The door glass of a truck is bolted to a moulded slider through a flat bar, which you are to design. Datum is the slider's middle, seen from the cabin with the glass behind the bar, x to the right, y up, in mm.

The glass has two M6 bolts, at (-50.5, 21.5) and (47.5, 21.5), and lies flat on the bar's outer face. Nothing may stand proud there, or the glass will crack. Fitters need about 2 mm of sideways adjustment each way.

The slider's back has 6.2 mm holes at (-36, -1.5) and (35.5, 11), through a wall 2.5 thick. Two upright ribs, 1.5 high and 44 long, stand on it at x = -25 and x = 20, centred at y = 7.5.

When the motor stalls with the glass in its seal, 380 N passes through, perhaps all at one bolt. Damp, 30,000 a year.

The hard part is fastening the bar without touching the glass. I use two 6 mm semi-tubular rivets, whose rolled ends are 9 mm across and 1.2 mm high, and sink each into a dimple 1.5 mm deep. They stay 0.3 mm below the glass. The dimples stand out on the other side by as much as the slider's ribs, so the bar rests evenly on all four.

One bolt's 380 N acts up to 16.5 mm beyond a rivet, with the bolt at the outer end of its slot: 6.3 N m on a bar 44 mm deep and 1.9 mm thick, only some 10 MPa. Soft DC01 steel is enough, and it takes the dimples well.

The bar is 119 mm long, with 5.5 mm of metal beyond each slot. The slots are 10 × 6.6 mm, which gives the bolts 2 mm each way. Dimples are formed and pierced first, then slots and outline are cut, so that forming can't distort them. Zinc plating follows.

The part in CadQuery (millimetres):

```python
"""Glass bar."""

import cadquery as cq

SHEET = 1.9  # the bar's thickness
RIVETS = [(-36, -1.5), (35.5, 11)]
RIVET_HOLE = 6.2
RIVET_SET = (9, 1.2)
BAR_AT, BAR_L, BAR_W, BAR_R = (-1.5, 7.5), 119, 44, 1.5
BAR_SLOT, BAR_PITCH, BAR_SLOT_Y = (10, 6.6), 98, 14  # for the glass's M6 bolts
DIMPLE_D, DIMPLE_FLOOR, DIMPLE_H = 11, 10.6, 1.5  # sinks each rivet's curl under the face that the glass lies on

BAR_SLOTS = [(BAR_AT[0] + side * BAR_PITCH / 2, BAR_AT[1] + BAR_SLOT_Y) for side in (-1, 1)]


def cones(radius, z):
    cone = cq.Solid.makeCone(radius + DIMPLE_H, radius, DIMPLE_H, pnt=cq.Vector(0, 0, z))
    return cq.Workplane("XY").pushPoints(RIVETS).eachpoint(lambda loc: cone.moved(loc))


bar = (
    cq.Workplane("XY")
    .box(BAR_L, BAR_W, SHEET, centered=(True, True, False))
    .edges("|Z")
    .fillet(BAR_R)
    .translate((*BAR_AT, 0))
)
slots = cq.Workplane("XY").pushPoints(BAR_SLOTS).slot2D(*BAR_SLOT).extrude(SHEET)
holes = cq.Workplane("XY").pushPoints(RIVETS).circle(RIVET_HOLE / 2).extrude(SHEET + DIMPLE_H)

bar = (
    bar.cut(slots)
    .union(cones(DIMPLE_D / 2, SHEET))
    .cut(cones(DIMPLE_FLOOR / 2, 0))
    .cut(holes)
)
bar = (
    bar.edges()
    .filter(lambda edge: edge.geomType() == "CIRCLE" and edge.radius() > RIVET_SET[0] / 2)
    .fillet(SHEET / 2)
)

result = bar
```
